A lifting tool hangs from a 30 mm square upright tube, and this part joins the foot of that tube to the tool's main beam. The beam's top is flat and 45 mm wide, with four M8 threads on a 64 × 22 mm rectangle centred under the tube; the 64 mm runs along the beam. Sheet covers leave an opening of 86 × 47 mm round the joint. The full load is 785 N, pulling up to 50 mm off the tube's axis across the beam, so up to 39 N m. The tool works indoors, and 12 are needed a year.

The joint has to spread a tube's pull to four screws that stand outside it. A flat plate does this: S355, laser-cut with its holes, welded to the tube and powder coated.

It measures 84 × 45 mm, as wide as the beam, and passes through the opening in the covers. The 9 mm holes sit 32 mm along the beam from the centre, so a 13 mm screw head stays 10.5 mm clear of the tube and leaves room for the weld.

The off-centre pull sets the thickness. One screw sees 39 N m / 22 mm / 2 + 785 N / 4 = 1.1 kN, acting 17 mm from the tube's face. Over half the plate's width, 8 mm thick, that is about 77 MPa, well inside what S355 bears.

The model, in CadQuery:

```python
"""Stem flange."""

import cadquery as cq

CLEAR = {2.5: 2.9, 3: 3.4, 4: 4.5, 5: 5.5, 6: 6.6, 8: 9, 10: 11, 12: 12.5}  # clearance hole for each metric thread size
FLANGE = (84, 45)
FLANGE_T = 8
FLANGE_PITCH = (64, 22)


result = (
    cq.Workplane("XY")
    .box(*FLANGE, FLANGE_T, centered=(True, True, False))
    .edges("|Z")
    .fillet(4)
    .faces(">Z")
    .workplane(origin=(0, 0, FLANGE_T))
    .rarray(*FLANGE_PITCH, 2, 2)
    .hole(CLEAR[8])
)
```
